This shaft takes a servo motor's torque, 7.17 N·m at peak and up to 5000 rpm, from its rotor core to the customer's coupling. Distances run rearwards from the mounting face. The output end is 19 h6 from −35 to the face, with a 6 mm key 25 mm long, open to the tip and 21.5 mm over the shaft, and an M5 × 15 thread; a seal's two lips run on it between −1.5 and 1.2. Bearings sit at 4 to 16 (bore 20) and 63.1 to 72.1 (bore 15), the front one locating the shaft both ways. The core and its end rings, bore 22, are pressed on from 19 to 60. An encoder hub with an M4 stud and a 6 mm pilot seats at 74. The customer may load it with 392 N across at −17.5 and 147 N along either way. We need 50,000 a year.

Bending comes first. The bearings are 57.6 mm apart, and 392 N at 27.5 mm ahead of the front one gives 10.8 N·m. On 20 mm that is 14 MPa, light work for C45. The diameters therefore follow the parts that slide on.

They step down both ways from a 25 mm collar between front bearing and core. The front bearing butts against the collar from ahead, and a 1.3 mm groove before it takes a circlip, so thrust is held both ways. The core is pressed on from the rear over a 22.06 mm seat, past a 15.01 mm rear bearing seat. The core's seat has a straight knurl, 22.06 mm over its crests, which the program draws plain. A smooth seat would fail: 0.06 mm of interference on 22 mm would load the laminations' bores to some 560 MPa, where electrical steel yields at roughly 300. The knurl bites into the bores at far less force. Undercuts 0.2 mm deep let the grinding wheel run out at the bearings' shoulders.

The keyway is 3.5 mm deep and 5.98 mm wide, tight on the key. It stops at −10, well clear of the seal. A 60° centre in the tip and a chamfered 6 mm bore in the rear hold the shaft for grinding; that bore also centres the encoder hub. The seal track and front bearing seat are hardened after turning.

CAD program (CadQuery, mm):

```python
"""Shaft."""

import math
import cadquery as cq

LEAD = 0.5  # lead-in of bores and spigots
FRONT_BEARING, FRONT_BEARING_Z = (20, 42, 12), 4  # 6004: bore, outside, width
FRONT_BEARING_END = FRONT_BEARING_Z + FRONT_BEARING[2]
REAR_BEARING, REAR_BEARING_Z = (15, 32, 9), 63.1  # 6002: bore, outside, width
STACK_Z = 20.5
STACK_L = 38
STACK_END = STACK_Z + STACK_L
SHAFT_D, SHAFT_TIP, TIP_LEAD = 18.99, -35, (0.5, 1.5)  # 19 h6
TIP_THREAD, TIP_THREAD_L, CENTRE_D = 5, 15, 6.4
KEY_W = 6
KEY_L = 25
KEY_OVER = 21.5
KEYWAY_W = KEY_W - 0.02  # 6 P9
KEY_TOP = KEY_OVER - 9.5
SEAT_FIT = 0.01  # k5
FRONT_SEAT_Z = 1.4
CLIP_GROOVE_D = 19
CLIP_GROOVE_W = 1.3
UNDERCUT_W, CORE_UNDERCUT_W, UNDERCUT_DEEP = 1.2, 0.6, 0.2
COLLAR_D, CORE_BORE, CORE_FIT, REAR_COLLAR_D, SHAFT_END = 25, 22, 0.06, 19, 74
BALANCE_T = 1.5
HUB_PILOT_D = 6
HUB_PILOT_L = 2
HUB_THREAD = 4
DRILL_POINT = 140
PITCH = {1.6: 0.35, 2: 0.4, 2.5: 0.45, 3: 0.5, 4: 0.7, 5: 0.8}
TIP_TAP, HUB_TAP = (TIP_THREAD, TIP_THREAD_L, 18), (HUB_THREAD, 10, 12)


def tan(degrees):
    return math.tan(math.radians(degrees))


def lathe(corners):
    """A half section (radius, z), revolved about z."""
    return cq.Workplane("XZ").polyline(corners).close().revolve(360, (0, 0, 0), (0, 1, 0))


def tapped(d, thread, drilled, point=DRILL_POINT):
    """The room of a blind thread, from z = 0 down."""
    core = (d - PITCH[d]) / 2
    return lathe([(0, 0), (d / 2, 0), (d / 2, -thread), (core, -thread), (core, -drilled), (0, -drilled - core * tan(90 - point / 2))])


def shaft_profile():
    """(radius, z) from the tip to the rear end. The knurl of the core's seat is drawn plain, at its crests."""
    r, front, rear = SHAFT_D / 2, (FRONT_BEARING[0] + SEAT_FIT) / 2, (REAR_BEARING[0] + SEAT_FIT) / 2
    core, core_z, core_end = (CORE_BORE + CORE_FIT) / 2, STACK_Z - BALANCE_T, STACK_END + BALANCE_T
    return [
        (r - TIP_LEAD[0], SHAFT_TIP), (r, SHAFT_TIP + TIP_LEAD[1]), (r, FRONT_SEAT_Z), (front, FRONT_SEAT_Z + LEAD),
        (front, FRONT_BEARING_Z - CLIP_GROOVE_W), (CLIP_GROOVE_D / 2, FRONT_BEARING_Z - CLIP_GROOVE_W),
        (CLIP_GROOVE_D / 2, FRONT_BEARING_Z), (front, FRONT_BEARING_Z),
        (front, FRONT_BEARING_END - UNDERCUT_W), (front - UNDERCUT_DEEP, FRONT_BEARING_END - UNDERCUT_W), (front - UNDERCUT_DEEP, FRONT_BEARING_END),
        (COLLAR_D / 2, FRONT_BEARING_END), (COLLAR_D / 2, core_z),
        (core - UNDERCUT_DEEP, core_z), (core - UNDERCUT_DEEP, core_z + CORE_UNDERCUT_W), (core, core_z + CORE_UNDERCUT_W), (core, core_end), (core - LEAD, core_end + 2 * LEAD),
        (REAR_COLLAR_D / 2, core_end + 2 * LEAD), (REAR_COLLAR_D / 2, REAR_BEARING_Z),
        (rear - UNDERCUT_DEEP, REAR_BEARING_Z), (rear - UNDERCUT_DEEP, REAR_BEARING_Z + UNDERCUT_W), (rear, REAR_BEARING_Z + UNDERCUT_W),
        (rear, SHAFT_END - LEAD), (rear - LEAD, SHAFT_END)]


def keyway(width, x):
    """Open at the shaft's tip, round at the inner end."""
    return cq.Workplane("YZ", origin=(x, 0, SHAFT_TIP)).slot2D(2 * KEY_L, width, 90).extrude(KEY_W)


shaft = (
    lathe([(0, SHAFT_TIP), *shaft_profile(), (0, SHAFT_END)])
    .cut(keyway(KEYWAY_W, KEY_TOP - KEY_W))
    .cut(tapped(*TIP_TAP).rotate((0, 0, 0), (1, 0, 0), 180).translate((0, 0, SHAFT_TIP)))
    .cut(tapped(*HUB_TAP).translate((0, 0, SHAFT_END)))
)
shaft = shaft.faces("<Z").workplane(origin=(0, 0, SHAFT_TIP)).cskHole(2, CENTRE_D, 60, depth=4)
shaft = shaft.faces(">Z").workplane(origin=(0, 0, SHAFT_END)).cskHole(HUB_PILOT_D, HUB_PILOT_D + 0.6, 90, depth=HUB_PILOT_L + LEAD)

result = shaft
```
